Two decks close the top and bottom of a snow plow's box-shaped neck and each carry up to 24 kN of side load from its upright pivot to a back plate 283.5 mm behind the pivot axis. Measured from that axis and the centreline, a nose plate 94 mm wide and 20 mm thick reaches back to 150 mm and must lie flush with the deck's outer face, and 8 mm side plates end against the deck's inner face, their outer faces about 71 mm out at the axis, 163 mm out at 160 mm, and straight from there back. A cylinder's 25 mm pin, 12 mm off centre and 255 mm back, has to pass through the upper deck with a 35 mm washer and a 40 mm cross pin; the yearly need is 2,000, for outdoor use in salt.

One flat shape serves top and bottom: 10 mm S355, laser-cut, welded in and powder coated with the neck. Its outline follows the outer faces of the side plates, so each seam is a plain outside weld.

The front has a slot 94.6 mm wide and 150 mm deep. The nose drops in with 0.3 mm on each side, and its long edges carry the pivot's load into the deck.

At the back, the cylinder's pin needs a way in. I open a notch 180 mm wide at the back plate, narrowing to 100 mm at its floor, 61.5 mm farther forward. This leaves two ears, each 73 mm wide where it meets the back plate.

The ears have to resist the side load's moment: 24 kN x 283.5 mm = 6.8 kNm. Their centres are 253 mm apart, so each carries 27 kN along its length, or 27,000 / (73 x 10) = 37 MPa, even without help from the side plates.

The part in CadQuery (millimetres):

```python
"""Deck. Its two ears are welded to the back plate, and carry the pivot's side load into it."""

from math import radians, tan
import cadquery as cq

FIT = 0.6  # total play of the nose plate in its slot, 0.3 on each side
NECK_W = 326
TAPER_Y = 160
TAPER = 30
DECK_T = 10
NOSE_R = 47
NOSE_END = 150
DECK_NOTCH_MOUTH, DECK_NOTCH_FLOOR, DECK_NOTCH_Y = 180, 100, 222  # the way in for the cylinder's base pin
MOUNT_Y = 300
ROCK_T = 15
BAR_T = 18
ROCK_Y = MOUNT_Y - (BAR_T + ROCK_T) / 2


def both_halves(points):
    """An outline from its right half."""
    return points + [(-x, y) for x, y in reversed(points)]


front = NECK_W / 2 - TAPER_Y * tan(radians(TAPER))
ear = [(NECK_W / 2, ROCK_Y), (DECK_NOTCH_MOUTH / 2, ROCK_Y), (DECK_NOTCH_FLOOR / 2, DECK_NOTCH_Y)]
nose = cq.Workplane("XY").rect(2 * NOSE_R + FIT, 2 * NOSE_END).extrude(-DECK_T)
deck = (
    cq.Workplane("XY")
    .polyline(both_halves([(front, 0), (NECK_W / 2, TAPER_Y), *ear]))
    .close()
    .extrude(-DECK_T)
    .cut(nose)
)

result = deck
```
